This gear turns the drive wheel of a robot vacuum cleaner at 80 rpm, with up to 0.5 N m in a jam or on a sill. It has 32 teeth and meshes with a 12-tooth acetal pinion of module 0.8, profile shift +0.3, at a centre distance of 17.6 mm. It sits on a 6 mm steel axle that is knurled from 0.6 to 4.6 mm beyond a 7.6 mm collar. Measured from that collar's face, the wheel of the neighbouring gear passes 0.6 mm below. Above, a boss 12.3 mm across comes down to 5.1 mm, and the case's lid lies at 6.7 mm. The case wall is 14.3 mm from the axis. The gears run in grease inside a closed case. We need 200,000 a year.

Acetal runs well against the acetal pinion in grease, and moulding gives finished teeth. The pinion is shifted by +0.3, so this gear takes -0.3 and the centre distance stays standard. Its tips reach 13.4 mm, 0.9 mm inside the wall.

At 0.5 N m the tooth force is 500/12.8 = 39 N. If one tooth takes it all at its tip, it acts 1.7 mm above the root, where the tooth is 1.25 mm thick and 6 mm wide. That is 6 × 39 × 1.7/(6 × 1.25²) = 42 MPa, and acetal yields at about 65 MPa. But a corner of radius r at the root raises the stress just where a tooth cracks, by Dolan and Broghamer's factor of 0.18 + (1.25/r)^0.15 × (1.25/1.7)^0.45. A sharp corner, which a mould leaves at about 0.05 mm, would make it 1.59 × 42 = 67 MPa, so repeated jams could break the tooth. The roots therefore have a radius of 0.3 mm, which keeps the peak at 1.26 × 42 = 53 MPa and stays clear of the pinion's tips.

A solid disc 6 mm thick would sink and pull the teeth out of round. I core both faces by 1.8 mm, which leaves a 2.4 mm web between the rim and an 11 mm hub. The hub stops at 4.8 mm, below the boss. Its bore of 5.92 mm grips the knurl, and a chamfer on the collar's side starts it straight.

The part in CadQuery (millimetres):

```python
"""Output gear. The face of the axle's collar lies at z = 4.8, and the lid is toward +z."""

import math
import cadquery as cq

LEAD_IN = 0.3  # at the mouths of bores and seats
CASE_W = 16
AXLE_D = 6
WHEEL_STAGES = [(0.8, 12, 32, 150), (0.6, 12, 42, 150), (0.5, 12, 38, 235), (0.5, 14, 28, 140)]
SHIFT, GEAR_Z, GEAR_L = 0.3, 2.5, 11  # profile shift of the pinions; the gears' place in the case
ROOT_R = 0.3  # rounds the roots of the teeth, where jams would crack them


def tan(angle):
    return math.tan(math.radians(angle))


def polar(r, angle):
    return r * math.cos(math.radians(angle)), r * math.sin(math.radians(angle))


def teeth(plane, module, count, shift):
    """Involute spur teeth, 20 degrees, each a tenth of the module thin and rounded at its root; one tooth lies on x."""
    pitch = module * count / 2
    base, tip, root = pitch * math.cos(math.radians(20)), pitch + module * (1 + shift), pitch - module * (1.25 - shift)
    involute = lambda r: math.sqrt((r / base) ** 2 - 1) - math.acos(base / r)
    half = lambda r: math.degrees(module * (math.pi / 2 + 2 * shift * tan(20) - 0.1) / (2 * pitch) + involute(pitch) - involute(max(r, base)))
    mid, outline = (root + 2 * tip) / 3, plane
    for k in range(count):
        flank = lambda r, side: polar(r, 360 * k / count + side * half(r))
        foot = lambda share, out, side: polar(root + share * ROOT_R, 360 * k / count + side * (half(root) + math.degrees(out * ROOT_R / root)))
        start = foot(0, 1, -1)
        outline = outline.lineTo(*start) if k else outline.moveTo(*start)
        outline = (
            outline.threePointArc(foot(0.293, 0.293, -1), foot(1, 0, -1))
            .threePointArc(flank(mid, -1), flank(tip, -1))
            .lineTo(*flank(tip, 1))
            .threePointArc(flank(mid, 1), foot(1, 0, 1))
            .threePointArc(foot(0.293, 0.293, 1), foot(0, 1, 1))
        )
    return outline.close()


def tip(stage):
    return stage[0] * (stage[2] / 2 + 1 - SHIFT)


def web(stage, z0, z1, hub):
    """Cores a wheel out from one face, between its hub and its rim."""
    inner, outer = hub / 2, tip(stage) - 4.5 * stage[0]
    lean = abs(z1 - z0) * tan(1)
    return (
        cq.Workplane("XZ")
        .polyline([(inner, z0), (outer, z0), (outer - lean, z1), (inner + lean, z1)])
        .close()
        .revolve(360, (0, 0, 0), (0, 1, 0))
    )


OUTPUT_Z, BUSH = 4.8, (6, 9, 4)  # the output gear stops on the axle's collar; sintered bush of the axle's outer end
BUSH_Z = CASE_W + 0.4 - BUSH[2]
SEAT_Z = BUSH_Z - GEAR_Z - 0.3

stage = WHEEL_STAGES[0]
collar = cq.Workplane("XY", origin=(0, 0, OUTPUT_Z))

result = (
    teeth(collar, stage[0], stage[2], -SHIFT)
    .extrude(GEAR_L - 0.2 - OUTPUT_Z)
    .cut(web(stage, OUTPUT_Z, 6.6, 11))
    .cut(web(stage, GEAR_L - 0.2, 9, 11))
    .cut(cq.Workplane("XY", origin=(0, 0, SEAT_Z)).circle(13 / 2).extrude(GEAR_L - SEAT_Z))
    .cut(cq.Workplane("XY").circle((AXLE_D - 0.08) / 2).extrude(GEAR_L))
    .cut(
        cq.Workplane("XY", origin=(0, 0, OUTPUT_Z))
        .circle(AXLE_D / 2 + LEAD_IN)
        .extrude(LEAD_IN + 0.1, taper=45)
    )
)
```
